Both jaws of a parallel gripper are this one piece, 1,200 a year, the second turned half round; each slides 4 mm toward the middle in a greased pocket 10.03 mm wide and 52.5 mm long that the two share. From the gripper's centre and its guide line, the pocket's mouth is at +12 and its floor at -11.7, fixed rollers of 7.97 mm stand 16 mm to each side, and a like roller, 3.3 mm long, rises on the centre from -2 to +2 to close the jaw, carried by a blade 3 mm thick and 17 mm wide that runs between the jaws up to +5.5. The customer's finger takes two M4 screws at +23 and +33, on faces 20 mm apart when open, and can bring 27 N m along the travel or 16 N m sideways.

The rollers need hard slots and the finger needs tough threads, so the jaw is milled from 16MnCr5 and case hardened only below the threads. Its faces and slots are then ground, since the two jaws share 0.04 mm of side play.

Below the finger the jaw is a plate 5 mm thick, half the pocket, so both plates can span both fixed rollers. The far guide slot is closed by a wall of 1.5 mm, but the bevel that clears the pocket's round corner thins this wall over the outer 2.8 mm of the plate's thickness, and in the last 1.3 mm cuts into the slot's end; the roller bears at least 2.7 mm short of that opening. The one under the finger runs out of the plate's end, because a closed end would leave under 1.9 mm for wall and clearance before the pocket's end.

The drive slot slants at 45°, which turns 4 mm of rise into 4 mm of travel, with 0.6 mm to spare at each end. A recess 1.6 mm deep and 23 mm wide clears the blade in both positions. From +8.5 upward the finger is a full 10 x 10 mm and bears on both pocket walls. A tongue beside it covers the mechanism.

CAD program (CadQuery, mm):

```python
"""Jaw. The left jaw, with its plate behind; turned half round it is the right one."""

import math
import cadquery as cq

M4 = (4, 0.7)
EDGE = 0.3  # broken edges
ROOT_R = 0.5  # inside corners of hardened pieces
STROKE = 4  # of the piston
SLOT_ANGLE = 45  # drive slots to the piston's axis
JAW_STROKE = round(STROKE * math.tan(math.radians(SLOT_ANGLE)), 2)
OVERTRAVEL, DRIVE_OVERTRAVEL = 0.4, 0.6  # of a jaw, at both ends of the guide slots and of the drive slot
BARREL_L = 38
NECK_H = 22
HEAD_H = 36
HEAD_Z = BARREL_L + NECK_H
TOP_Z = HEAD_Z + HEAD_H
PIN_PITCH, PIN_Z = 32, TOP_Z - 12  # the guide line
FINGER_W, FINGER_T = 10, 10
FINGER_GAP = 20  # open
FINGER_TOP = TOP_Z - PIN_Z + 26
FINGER_HOLE_END, FINGER_HOLE_PITCH, FINGER_SINK_D = 5, 10, 4.8  # M4 for the user's fingers
FINGER_HOLES = [FINGER_TOP - FINGER_HOLE_END - k * FINGER_HOLE_PITCH for k in range(2)]
FINGER_IN, FINGER_OUT = -FINGER_GAP / 2, -FINGER_GAP / 2 - FINGER_W
FINGER_FOOT = 8.5  # its rounded root clears the other jaw's plate and tongue past the closed stop; from here up the finger bears on both walls of the pocket
TONGUE_L, TONGUE_TOP = 10.8, TOP_Z - PIN_Z + 1  # covers the wedge between the fingers
TONGUE_END = FINGER_IN + TONGUE_L
PLATE_X0, PLATE_X1 = -21.5, 21.9
PLATE_Z0, PLATE_Z1 = -11.5, 7
HEEL_Z = 6.5  # the plate widens behind the finger from here down
BEVEL = 2.8  # the plate's far end clears the pocket's round corner
EDGE_RUN_OUT = 2.5  # the tongue's inner edge is broken up to this far from the finger
CORNER_R = 2.6  # milled inside corners of the plate
RECESS_W, RECESS_TOP = 23, 6  # room for the plunger's blade
RECESS_X = -JAW_STROKE / 2
PLATE_Y = 0.005
SLOT_W = 8  # of all three slots in a jaw
DRIVE_Z = -STROKE / 2  # the plunger pin from the guide line, jaws open
BLADE_T = 3
BLADE_PLAY = 0.1  # to each jaw's recess, which stays as milled
RECESS_Y = BLADE_T / 2 + BLADE_PLAY


def own_slot():
    """(x, z) of the two ends of the guide slot under the finger, which opens to the plate's end."""
    return [(PLATE_X0 - SLOT_W / 2, 0), (OVERTRAVEL - PIN_PITCH / 2, 0)]


def far_slot():
    """(x, z) of the two ends of the closed guide slot."""
    return [(PIN_PITCH / 2 - JAW_STROKE - OVERTRAVEL, 0), (PIN_PITCH / 2 + OVERTRAVEL, 0)]


def drive_slot():
    """(x, z) of the two ends of the slanted slot."""
    rise = DRIVE_OVERTRAVEL * STROKE / JAW_STROKE
    return [(DRIVE_OVERTRAVEL, DRIVE_Z - rise), (-JAW_STROKE - DRIVE_OVERTRAVEL, DRIVE_Z + STROKE + rise)]


def finger_outline():
    """(x, z) up the finger's inner face, over its tip and down its outer face."""
    return [(FINGER_IN, FINGER_TOP - EDGE), (FINGER_IN - EDGE, FINGER_TOP), (FINGER_OUT + EDGE, FINGER_TOP), (FINGER_OUT, FINGER_TOP - EDGE)]


def plate_outline():
    """(x, z) of plate, tongue and finger, anticlockwise; inside corners have their radius as a third value."""
    heel = FINGER_OUT - PLATE_X0
    return [(PLATE_X0, PLATE_Z0), (PLATE_X1, PLATE_Z0), (PLATE_X1, PLATE_Z1), (TONGUE_END, PLATE_Z1, CORNER_R), (TONGUE_END, TONGUE_TOP - EDGE),
            (TONGUE_END - EDGE, TONGUE_TOP), (FINGER_IN, TONGUE_TOP, ROOT_R), *finger_outline(), (FINGER_OUT, HEEL_Z, CORNER_R), (PLATE_X0, HEEL_Z - heel)]


rear, inner = cq.Plane.XZ((0, FINGER_T / 2, 0)), cq.Plane.XZ((0, PLATE_Y, 0))

# Plate, tongue and the rear half of the finger
blank = cq.Workplane(rear).polyline([corner[:2] for corner in plate_outline()]).close().extrude(FINGER_T / 2 - PLATE_Y)
for x, z, radius in [corner for corner in plate_outline() if len(corner) == 3]:
    blank = blank.edges(cq.selectors.NearestToPointSelector((x, (FINGER_T / 2 + PLATE_Y) / 2, z))).fillet(radius)
jaw = blank.faces(">Y").edges().chamfer(EDGE).faces("<Y").edges().chamfer(EDGE)

# The inner edge stays full round the finger
full_edge = (
    cq.Workplane(inner)
    .moveTo(FINGER_IN + EDGE_RUN_OUT - PIN_PITCH / 2, FINGER_TOP)
    .rect(PIN_PITCH, 2 * FINGER_TOP)
    .extrude(-EDGE)
    .intersect(blank)
)
jaw = jaw.union(full_edge)

# Bevel on the far end
bevel = (
    cq.Workplane("XY", origin=(0, 0, PLATE_Z0))
    .polyline([(PLATE_X1 - BEVEL, FINGER_T / 2), (PLATE_X1, FINGER_T / 2 - BEVEL), (PLATE_X1, FINGER_T / 2)])
    .close()
    .extrude(PLATE_Z1 - PLATE_Z0)
)
jaw = jaw.cut(bevel)

# The finger has the pocket's full width
finger = (
    cq.Workplane(inner)
    .polyline([(FINGER_OUT, FINGER_FOOT), (FINGER_IN, FINGER_FOOT), *finger_outline()])
    .close()
    .extrude(FINGER_T / 2 + PLATE_Y)
)
jaw = jaw.union(finger).faces("<Y").edges().chamfer(EDGE)

# Rounded root where the finger stands on the plate
root_w, root_h = FINGER_W + ROOT_R, TONGUE_TOP - FINGER_FOOT + ROOT_R
root = (
    cq.Workplane(inner)
    .moveTo(FINGER_OUT, FINGER_FOOT - ROOT_R)
    .rect(root_w, root_h, centered=False)
    .extrude(ROOT_R)
)
under = cq.Workplane("YZ", origin=(FINGER_OUT, PLATE_Y - ROOT_R, FINGER_FOOT - ROOT_R)).circle(ROOT_R).extrude(root_w)
beside = cq.Workplane("XY", origin=(FINGER_IN + ROOT_R, PLATE_Y - ROOT_R, FINGER_FOOT - ROOT_R)).circle(ROOT_R).extrude(root_h)
jaw = jaw.union(root).cut(under).cut(beside)

# Guide slots and drive slot
for (x0, z0), (x1, z1) in (own_slot(), far_slot(), drive_slot()):
    slot = (
        cq.Workplane(rear)
        .center((x0 + x1) / 2, (z0 + z1) / 2)
        .slot2D(math.hypot(x1 - x0, z1 - z0) + SLOT_W, SLOT_W, math.degrees(math.atan2(z1 - z0, x1 - x0)))
        .extrude(FINGER_T / 2)
    )
    jaw = jaw.cut(slot)

# Recess for the plunger's blade, open below
recess_h = RECESS_TOP - PLATE_Z0 + 2 * CORNER_R
recess = (
    cq.Workplane("XZ", origin=(RECESS_X, RECESS_Y, RECESS_TOP - recess_h / 2))
    .rect(RECESS_W, recess_h)
    .extrude(RECESS_Y)
    .edges("|Y")
    .fillet(CORNER_R)
)
jaw = jaw.cut(recess)

# Tapped holes for the user's fingers
jaw = (
    jaw.copyWorkplane(cq.Workplane("YZ", origin=(FINGER_IN, 0, 0)))
    .pushPoints([(0, z) for z in FINGER_HOLES])
    .cskHole(M4[0], FINGER_SINK_D, 90, FINGER_W)
    .copyWorkplane(cq.Workplane("ZY", origin=(FINGER_OUT, 0, 0)))
    .pushPoints([(z, 0) for z in FINGER_HOLES])
    .cskHole(M4[0], FINGER_SINK_D, 90, FINGER_W)
)

result = jaw
```
